- Holds the frameless motor of a robot joint true to its strain wave gear.
- Datum: the top of the gear's fixed ring, 110 mm across, with twelve M4 screws on a 100 mm circle from 15° and a 4 mm dowel at 7.5°. The screw heads, 7 mm wide, lie on this part.
- The gear's 82 mm cup turns just below the datum.
- Front bearing: 37 mm outside, 7 mm wide, from 2 to 9 mm up, clamped from below by a plate with four M2.5 screws on a 46 mm circle. It takes thrust both ways. The shaft's 33 mm collar turns just above it, from 10 to 12.5 mm up.
- Stator: 84 mm, iron from 11.5 mm up. Its windings stand 2.5 mm lower, between 59 and 79 mm diameter. A 4 mm lead with its plug on leaves at 180°, 30.5 mm up.
- Brake seat: 84.97 mm spigot, 33.5 to 39.5 mm up, three radial M3 threads 36.5 mm up, at 30°, 150° and 270°.
- Motor torque 2.25 N m at peak, plus the motor's heat.
- 500 a year.

Every seat here is round and shares one axis, so the case is turned from 6061-T6, which also leads the stator's heat to the flange.

A lip 3 mm deep grips the gear ring's outside and centres the motor on it. The flange is 6 mm thick under the screw heads. Above it the case is 90 mm across, which clears the heads by 1.5 mm and leaves a 3 mm wall round the stator.

The bearing goes in from the gear's side against a shoulder with a 34 mm opening. Its seat is 0.15 mm shallower than the bearing, so the clamping plate presses on the bearing and not on the case.

A groove 3.5 mm deep, from 56 to 80 mm diameter, makes room for the windings and lets the iron stand on the floor. The lead's slot is 6 mm wide and open at the top. A closed hole would mean fitting the plug after the stator is in.

The part in build123d (millimetres):

```python
"""Elbow motor case. z runs up from the joint's seam; the datum, the top of the gear's fixed ring, is at z = 66."""

import math
from collections import namedtuple
from types import SimpleNamespace as Sizes
from build123d import *

GEAR_FIT = 0.01  # least play of a seat that centres a gear or a bearing
PRESS = 0.01  # interference of a ball bearing's seats
LEAD = 0.5  # lead-in chamfer
METRIC = {2: (0.4, 2.4, 3.8, 4.4, 1.5), 2.5: (0.45, 2.9, 4.5, 5, 2), 3: (0.5, 3.4, 5.5, 6, 2.5), 4: (0.7, 4.5, 7, 7.5, 3),
          5: (0.8, 5.5, 8.5, 9.5, 4), 6: (1, 6.6, 10, 11, 5), 8: (1.25, 9, 13, 15, 6)}


def joint_size(rear, **given):
    """A joint's sizes, with the heights of its stack."""
    j = Sizes(**vars(rear), **given)
    j.rated, j.peak = (round(nm * j.ratio * EFFICIENCY) for nm in (j.motor_nm, j.motor_peak))
    j.sleeve_d, j.dowel_sunk = j.tube_bore - SLEEVE_PLAY, j.gear_dowel[1] - j.ring_t - 4
    j.web_z = j.main_z + j.main_w
    j.step_z = j.web_z - j.rim_m + 0.5
    j.tube_z = j.web_z - TUBE_SEAT
    j.ring_z = j.web_z + j.web_t
    j.case_z = j.ring_z + j.ring_t
    j.cup_top, j.cam_top = j.case_z - 0.5, j.case_z - 1.5
    j.track_z = j.web_z + PILOT_L
    j.cam_z = j.track_z + j.track_l - TRACK_LEAD - j.shaft_seal_w
    j.front_z = j.web_z + j.gear_l
    j.flange_top = j.front_z + CASE_FLANGE
    j.floor_top = j.front_z + j.ball_w + SHOULDER_T
    j.stator_z = j.floor_top - 1
    j.seat_z = j.stator_z + j.stator_l + 1
    j.case_top = j.seat_z + SEAT_SPIGOT
    j.brake_z = j.case_top + PILOT_L
    j.rear_z = j.brake_z - SEAT_FLOOR - SPRING_ROOM - j.ball_w
    j.brake_top = j.brake_z + j.brake_h
    j.code_z = j.brake_top + CODE_T + 2 * READ_GAP
    j.carrier_z = j.brake_top + CARRIER_POST
    j.carrier_top = j.carrier_z + CARRIER_T
    j.board_z = j.carrier_top + BOARD_POST
    j.case_d, j.seat_d, j.skirt_bore = j.stator_d + 6, j.stator_d + 1, j.brake_d + 1
    j.seal_d, j.journal_d = j.land_d + 8, j.shaft_d + PRESS / 2
    return j


EFFICIENCY = 0.8  # of a strain wave gear
SEAT_SPIGOT, SEAT_FLOOR, PILOT_L, CASE_FLANGE, CASE_LIP, CASE_SLOT, WINDING_ROOM, TUBE_SEAT, DOWEL_PLAY = 6, 2.5, 3, 4, 2, 6, 3.5, 10, 0.2
SHOULDER_T = 2.5
RETAINER_M = 2.5
RETAINER_NIP = 0.15
TRACK_LEAD = 1.5
SPRING_ROOM = 1.5
SLEEVE_PLAY = 0.3
CARRIER_POST = 10
BOARD_POST = 5
CARRIER_T = 5
CODE_T = 2.5
READ_GAP = 0.5
RING_N = 12
SEAT_SCREW_ANGLE = 30
GEAR_DOWEL_ANGLE = 7.5
MOTOR_SLOT_ANGLE = 180
WIDE = Sizes(kind="large", ball="6805", shaft_d=25, ball_d=37, ball_w=7, race_d=28.8, rotor_bore=30, tube_d=20, tube_bore=17, code_d=39, spring_t=0.5,
             abut_d=34, retainer_pcd=46, track_d=25, track_l=30, shaft_seal_d=32, shaft_seal_w=4, steady="6704", steady_d=27, brake_d=72, post_pcd=64,
             board_d=100, board_pcd=64, socket_r=43, plug_r=34, pad=(14, 36), pad_at=(21, -3), leg_pitch=12.6, sway=3.5, waves=3)
MEDIUM = joint_size(WIDE, name="Elbow", gear=32, ratio=120, speed=150, motor_nm=1.45, motor_peak=2.25, nm_per_amp=0.14, motor_lead_d=4, brake_nm=2, brake_h=13,
                    sensor_d=92, land_d=110, main_z=9, rim_d=88, rim_bore=68, rim_pcd=78, rim_m=5, rim_n=12, hub_d=50, hub_pcd=38, hub_m=6, hub_n=10, spoke_w=6,
                    dowel_d=4, dowel_l=20, main_d=114, main_w=15, roller_pcd=94, main_pcd=106, main_m=4, pilot_d=88, gear_dowel=(4, 28),
                    ring_d=110, ring_pcd=100, ring_m=4, web_t=28, ring_t=14, gear_l=44, cup_d=82, cup_bore=26, cup_floor=5, cam_w=13,
                    stator_d=84, stator_l=22, rotor_d=56, winding_w=12)
UP = (Align.CENTER, Align.CENTER, Align.MIN)
FLIP = Rot(180, 0, 0)
Holes = namedtuple("Holes", "places d depth kind through head above fine", defaults=("drill", True, None, 0, None))


def polar(r, angle, z=0):
    return (r * math.cos(math.radians(angle)), r * math.sin(math.radians(angle)), z)


def circle_of(pcd, count, z=0, start=None):
    """Places on a bolt circle, astride the x axis unless a start angle is given."""
    start = 180 / count if start is None else start
    return [Pos(polar(pcd / 2, start + k * 360 / count, z)) for k in range(count)]


def radial(r, angle, z):
    """A place on a barrel that looks outward."""
    return Rot(0, 0, angle) * Pos(r, 0, z) * Rot(0, 90, 0)


def on(frame, places):
    return [frame * p for p in places]


def chamfered(points):
    """A closed outline (r, z) in which a third number breaks that corner."""
    out = []
    for before, (r, z, *size), after in zip(points[-1:] + points[:-1], points, points[1:] + points[:1]):
        for other in (before, after) if size else ():
            share = size[0] / math.dist((r, z), other[:2])
            out.append((r + (other[0] - r) * share, z + (other[1] - z) * share))
        out += [] if size else [(r, z)]
    return out


def profile(points):
    """The half section of a round piece."""
    with BuildSketch(Plane.XZ) as half:
        with BuildLine():
            Polyline(chamfered(points), close=True)
        make_face()
    return half.sketch


def band(bore, outside, z0, z1):
    return profile([(bore / 2, z0), (outside / 2, z0), (outside / 2, z1), (bore / 2, z1)])


def drill(*patterns):
    """Cuts hole patterns into the piece being built. A blind thread is drilled three pitches deeper."""
    for h in patterns:
        r, top = h.d / 2, h.above + 0.2
        mouth = [(r, top)]
        if h.head:
            wide, deep = h.head[0] / 2, h.head[1]
            cone = [(wide, top), (wide, 0)] if h.above > h.d else [(wide + top, top)]
            mouth = [*cone, (r, r - wide)] if deep is None else [(wide, top), (wide, -deep), (r, -deep)]
        end = [(r, -h.depth), (0, -h.depth)]
        if h.kind == "tap" and not h.through:
            pitch = METRIC[h.d][0]
            end = [(r, -h.depth), (r - pitch / 2, -h.depth), (r - pitch / 2, -h.depth - 3 * pitch), (0, -h.depth - 3 * pitch - 0.6 * (r - pitch / 2))]
        cutter = Solid.revolve(Face(Wire.make_polygon([(x, 0, z) for x, z in [(0, top), *mouth, *end]])), 360, Axis.Z)
        add([place * cutter for place in h.places], mode=Mode.SUBTRACT)


def clearance(places, m, depth, sink=None, above=0):
    """Through holes for cap screws, counterbored by sink."""
    return Holes(places, METRIC[m][1], depth, head=None if sink is None else (METRIC[m][3], sink), above=above)


def ring_places(j, z):
    return circle_of(j.ring_pcd, RING_N, z)


def gear_dowel_place(j, z):
    return Pos(polar(j.ring_pcd / 2, GEAR_DOWEL_ANGLE, z))


def motor_case_profile(j):
    """Its lip centres it on the gear's rigid ring. The front bearing goes in from the gear's side, against a shoulder that takes the gear's upward thrust."""
    low, pilot, lip, recess, seat = j.case_z - PILOT_L, (j.ring_d + GEAR_FIT) / 2, j.ring_d / 2 + CASE_LIP, j.cup_d / 2 + 2, (j.ball_d - PRESS) / 2
    under, shoulder = j.front_z + RETAINER_NIP, j.front_z + j.ball_w
    return [(pilot, low, 0.3), (lip, low, 0.3), (lip, j.flange_top, 0.3), (j.case_d / 2, j.flange_top), (j.case_d / 2, j.case_top, 0.3),
            (j.seat_d / 2, j.case_top, LEAD), (j.seat_d / 2, j.seat_z), (j.stator_d / 2, j.seat_z), (j.stator_d / 2, j.floor_top), (j.abut_d / 2, j.floor_top, 0.3),
            (j.abut_d / 2, shoulder), (seat, shoulder), (seat, under, LEAD), (recess, under), (recess, j.case_z), (pilot, j.case_z)]


def retainer_places(s, z):
    """The screws of a bearing retainer, which go in from the gear's side."""
    return on(FLIP, circle_of(s.retainer_pcd, 4, -z))


def seat_screw_places(j, r):
    return [radial(r, SEAT_SCREW_ANGLE + 120 * k, j.seat_z + SEAT_SPIGOT / 2) for k in range(3)]


def motor_lead_z(j):
    return j.seat_z - j.motor_lead_d / 2 - 1


def winding_groove(j):
    """The two diameters of the groove that takes a stator's end windings."""
    return j.stator_d - 4 - 2 * j.winding_w, j.stator_d - 4


def motor_case_holes(j):
    flange = j.flange_top - j.case_z
    return [clearance(on(FLIP, ring_places(j, -j.case_z)), j.ring_m, flange), Holes([gear_dowel_place(j, j.case_z) * FLIP], j.gear_dowel[0] + DOWEL_PLAY, flange),
            Holes(retainer_places(j, j.front_z + RETAINER_NIP), RETAINER_M, j.floor_top - j.front_z, "tap"), clearance(seat_screw_places(j, j.case_d / 2), 3, 3)]


j = MEDIUM

with BuildPart() as case:
    revolve(profile(motor_case_profile(j)), Axis.Z)
    revolve(band(*winding_groove(j), j.floor_top - WINDING_ROOM, j.floor_top), Axis.Z, mode=Mode.SUBTRACT)
    with Locations(Rot(0, 0, MOTOR_SLOT_ANGLE) * Pos(j.stator_d / 2, 0, motor_lead_z(j) - CASE_SLOT / 2)):
        Box(10, CASE_SLOT, j.stator_l, align=UP, mode=Mode.SUBTRACT)  # open, so that the motor lead goes in with its plug on
    drill(*motor_case_holes(j))

result = case.part
```
